- A lifting bail swings on two pins, and this is the bearing for each.
- Housing: an aluminium plate 20 mm thick with a 36 mm bore.
- Pin: stainless steel, 30.08 mm across, fixed in the bail's arm.
- Side gap: 6.5 mm between plate and arm. It also holds a steel shim, 48 mm across and 4 mm thick, and must keep 0.5 mm of play.
- Motion: slow, through 222°, following a rope.
- Load: up to 18.4 kN. This assumes that the rope takes half of three times the hung weight, and that the nearer pivot takes most of it.
- Salt water, with no regular greasing. Twelve a year.

A fabric-reinforced bearing laminate with PTFE was chosen for slow swinging under high load. Turning from thick-walled tube gives sleeve and flange in one piece. Plain phosphor bronze needs grease, which this pivot doesn't regularly get, and in salt water it corrodes the aluminium plate that it is pressed into. The laminate runs without grease, keeps the steel pin and the plate apart, and carries the pressure below. Its fabric and resin are polyester, which hardly swells in water, so the pin keeps its clearance.

The sleeve is 36.08 mm outside, so it presses into the 36 mm bore with 0.08 mm of interference. The laminate is softer than bronze and grips more lightly, but its flange is shut in between plate and shim, so it can't work out by more than the 0.5 mm of play. Its own bore is 30.4 mm. Even if it closes by the full interference, about 0.24 mm of clearance remains on the pin. Pressure on the pin is 18,400 / (30.08 × 21.5) = 28 MPa.

A 48 mm flange, 2 mm thick, keeps the steel shim off the aluminium plate and takes side rubbing. With the 4 mm shim it fills 6 mm of the 6.5 mm gap and leaves the 0.5 mm of play. The sleeve ends flush with the far side of the plate, and its outer edge is tapered there to start the press.

The part in CadQuery (millimetres):

```python
"""Pivot bush, of polyester-fabric bearing laminate with PTFE. Its flange is shut in between plate and arm; its bore allows for closing as it is pressed in."""

import cadquery as cq

FRAME_T = 20
BUSH_FLANGE = 2

end = BUSH_FLANGE + FRAME_T

result = (
    cq.Workplane("XZ")
    .polyline([(15.7, 0), (24, 0), (24, BUSH_FLANGE), (18.04, BUSH_FLANGE), (18.04, end - 1), (17.5, end), (15.2, end), (15.2, 0.5)])
    .close()
    .revolve(360, (0, 0, 0), (0, 1, 0))
)
```
